This housing encloses a turbomolecular pump's rotor and hangs the pump, 6.5 kg at most, from a vacuum chamber. Sizes are in mm, depths from the chamber face.

- Chamber: ISO-K 100 flange, 130 across, 12 thick, recess 102, clear for 4.5; claws reach 2 deep into its back between 115 and 125 across.
- Inlet guard: disc 101.6 across, underside at depth 7, supported all round, under a 1.5 wire ring.
- Stator stack: 110.9 across; its top, at 14, must be pressed down.
- Rotor: 102.5 across, top at 14.75, tips at 277 m/s. Burst pieces stay inside.
- Base: spigot 121.9 across with a radial O-ring at 110, ledge at 125; six M5 screws come up on a 131 circle, 65, 95 and 165° to either side of the front, tips at 107.
- Rubber blocks need a gap of 8 above the ledge.
- Outside 1 bar, inside vacuum; flange baked at 80 °C.
- 1,500 a year.

The housing is also the clamp for the stator stack. An inner shoulder presses on the stack's top, while the rim stays 8 mm above the base's ledge. The stack is therefore the only stop, and the screws' force goes through it.

It is turned from 6061 tube, with the 111 mm bore and the shoulder in one chucking so that they are square to each other. The claw groove is turned too.

The outside is a cone. The rim is 142 mm across to hold M5 threads on a 131 mm circle; the neck is 116 mm, to leave the claws room. That leaves 2.5 mm of wall beside the top of the rotor. Air pressure stresses it to only 0.1 × 58 / 2.5 = 2.3 MPa. A burst is the real load, and has to be tested.

Below the flange recess a ledge 1.5 mm wide carries the guard, and a groove 103.5 mm across takes the wire ring. The lower bore opens to 123.6 mm to lead the O-ring in.

The model, in FreeCAD:

```python
"""Housing. z points up and the chamber face is at z = 185, so a depth is 185 - z; the front is at -Y."""

import FreeCAD as App
import Part
from FreeCAD import Vector
import math

EDGE = 0.5  # chamfer on turned edges
M5, M5_CORE = 5, 4.2
RUN_OUT = 2  # drilled beyond a blind thread
HEIGHT, NECK_Z, BAND_Z, RIM_Z = 185, 161, 91, 68
NECK_R, RIM_R = 58, 71
FLANGE_R, FLANGE_Z, RECESS_R, RECESS_Z = 65, HEIGHT - 12, 51, HEIGHT - 4.5  # ISO-K 100, ISO 1609
CLAW_R0, CLAW_R1, CLAW_DEPTH = 57.5, 62.5, 2  # ISO-K 100 claw groove
COVES = [(FLANGE_R, RECESS_Z, 1.5), (69, BAND_Z, 2)]  # round grooves in flange and cone: r and z of the centre, radius
SPIGOT_R = 61
BOLT_R, BOLT_ANGLES = 65.5, (-165, -95, -65, 65, 95, 165)
BOLT_TAP = 12
SPIGOT_Z = 80
LOW, MID, TOP = 8.5, 11, 13.5  # height of a stage
STAGES = (LOW, MID, MID, TOP, TOP)
STACK_R = 55.5
STACK_Z = 113.5
SHOULDER_Z = STACK_Z + sum(STAGES)
INLET_R = 49.5
SCREEN_Z = 178
SCREEN_T = 0.8
CLIP_WIRE = 1.5
HOUSING = ([(RIM_R - EDGE, RIM_Z), (RIM_R, RIM_Z + EDGE), (NECK_R + EDGE, NECK_Z - EDGE), (NECK_R, NECK_Z), (NECK_R, FLANGE_Z),
            (FLANGE_R - EDGE, FLANGE_Z), (FLANGE_R, FLANGE_Z + EDGE), (FLANGE_R, HEIGHT - EDGE), (FLANGE_R - EDGE, HEIGHT)],
           [(SPIGOT_R + 0.8, RIM_Z), (SPIGOT_R, RIM_Z + 2), (SPIGOT_R, SPIGOT_Z + 1), (STACK_R + 1, SPIGOT_Z + 1), (STACK_R, SPIGOT_Z + 3),
            (STACK_R, SHOULDER_Z), (INLET_R, SHOULDER_Z), (INLET_R, SCREEN_Z), (RECESS_R, SCREEN_Z), (RECESS_R, HEIGHT)])
CLAW_GROOVE = (CLAW_R0, CLAW_R1, FLANGE_Z, FLANGE_Z + CLAW_DEPTH)
NECK_RELIEF = (CLAW_R0, NECK_R, FLANGE_Z - 1.5, FLANGE_Z)
CLIP_GROOVE = (RECESS_R, RECESS_R + CLIP_WIRE / 2, SCREEN_Z + SCREEN_T - 0.3, SCREEN_Z + SCREEN_T + CLIP_WIRE + 0.05)


def turned(outside, inside):
    points = [Vector(r, 0, z) for r, z in outside + inside[::-1]]
    face = Part.Face(Part.makePolygon(points + points[:1]))
    solid = face.revolve(Vector(0, 0, 0), Vector(0, 0, 1), 360)
    if solid.Volume < 0:
        solid.reverse()
    return solid


def ring(r0, r1, z0, z1):
    return turned([(r1, z0), (r1, z1)], [(r0, z0), (r0, z1)])


def tapped(d, core, depth):
    """A blind hole up from z = 0, with the drill's point and a thread."""
    end = depth + RUN_OUT
    return turned([(d / 2, 0), (d / 2, depth), (core / 2, depth), (core / 2, end), (0, end + 0.3 * core)], [(0, 0)])


BOLTS = [(BOLT_R * math.sin(math.radians(a)), -BOLT_R * math.cos(math.radians(a))) for a in BOLT_ANGLES]

housing = turned(*HOUSING)
for r, z, radius in COVES:
    housing = housing.cut(Part.makeTorus(r, radius, Vector(0, 0, z)))
for groove in (CLAW_GROOVE, NECK_RELIEF, CLIP_GROOVE):
    housing = housing.cut(ring(*groove))
hole = tapped(M5, M5_CORE, BOLT_TAP)
for x, y in BOLTS:
    housing = housing.cut(hole.translated(Vector(x, y, RIM_Z)))

result = housing.removeSplitter()
Part.show(result)
```
